A transfer robot runs on two linear guide rails along a welded stainless box beam, 3860 mm long, 200 mm wide, with 4 mm walls. This part seats one rail on the beam's top.

The rail is 3840 mm long and 20 mm wide, and its axis lies 75 mm from the beam's middle. It is held by 22 M5 screws at a pitch of 180 mm, which reach 11 mm below the rail. Toward the middle, another seat begins 27 mm from the rail's axis. Robot and load weigh about 70 kg. The two rails must lie flat and level with each other, or the carriage binds. The robot's lane holds traces of acid fumes. 24 a year.

The beam's 4 mm wall would give an M5 screw only five threads, and welding leaves it neither flat nor straight. A bar of stainless 304, welded to the beam, solves both.

It finishes at 3840 × 30 × 12 mm. The 12 mm takes the full 11 mm of screw, more than twice the thread's diameter. The 30 mm supports the whole rail with 5 mm on each side, leaves 10 mm to the beam's edge for the weld, and keeps 12 mm from the seat beside it.

The order of work matters more than the shape. The bar goes on about 3 mm too thick. Only when it is welded is the top faced on a large mill, together with its twin, so both rails share one plane. The 22 holes are drilled and tapped in the same setting, which keeps them in line over the full length.

The model, in build123d:

```python
"""Rail pad."""

from collections import namedtuple
from build123d import *

UP = Vector(0, 0, 1)
CUT = Mode.SUBTRACT


def about(middle, size):
    return middle - size / 2, middle + size / 2


def ends(span):
    """A single number is a width about the origin."""
    return tuple(sorted(span)) if isinstance(span, tuple) else about(0, span)


def row(count, pitch, middle=0):
    return [middle + pitch * (k - (count - 1) / 2) for k in range(count)]


def grid(xs, ys, zs):
    xs, ys, zs = (values if isinstance(values, (list, tuple)) else [values] for values in (xs, ys, zs))
    return [(x, y, z) for x in xs for y in ys for z in zs]


RAIL_PAD = (3840, 30, 12)
Guide = namedtuple("Guide", "rail_w rail_h length screws screw seat block_w block_l height across along")
TRAVEL_GUIDE = Guide(20, 17.5, RAIL_PAD[0], row(22, 180), 5, 9, 44, 77, 30, 32, 36)  # size 20


def prism(axis, corners, span, mode=Mode.ADD):
    """An outline in the two other coordinates, extruded over a span of the axis. A third number rounds its corner."""
    low, high = ends(span)
    plane = {"x": Plane.YZ.offset(low), "y": Plane.XZ.offset(-high), "z": Plane.XY.offset(low)}[axis]
    with BuildSketch(plane) as outline:
        Polygon(*[corner[:2] for corner in corners], align=None)
        for u, v, r in (corner for corner in corners if any(corner[2:])):
            fillet(outline.vertices().sort_by_distance((u, v, 0))[0], r)
    extrude(outline.sketch, amount=high - low, dir=plane.z_dir, mode=mode)


def block(x, y, z, r=0, axis="z", mode=Mode.ADD):
    """A block over three spans; r rounds the edges along the axis."""
    spans = {"x": ends(x), "y": ends(y), "z": ends(z)}
    along = spans.pop(axis)
    (u0, u1), (v0, v1) = spans.values()
    prism(axis, [(u0, v0, r), (u1, v0, r), (u1, v1, r), (u0, v1, r)], along, mode)


def rods(places, way, d, length, mode=Mode.ADD):
    places = places if isinstance(places, list) else [places]
    with Locations(*[Plane(place, z_dir=way).location for place in places]):
        Cylinder(d / 2, length, align=(Align.CENTER, Align.CENTER, Align.MIN), mode=mode)


def holes(places, way, d, depth):
    rods(places, way, d, depth, CUT)


def pad(screws):
    block(RAIL_PAD[0], RAIL_PAD[1], (0, RAIL_PAD[2]))
    holes(grid(screws, 0, 0), UP, 5, RAIL_PAD[2])


with BuildPart() as p:
    pad(TRAVEL_GUIDE.screws)

result = p.part
```
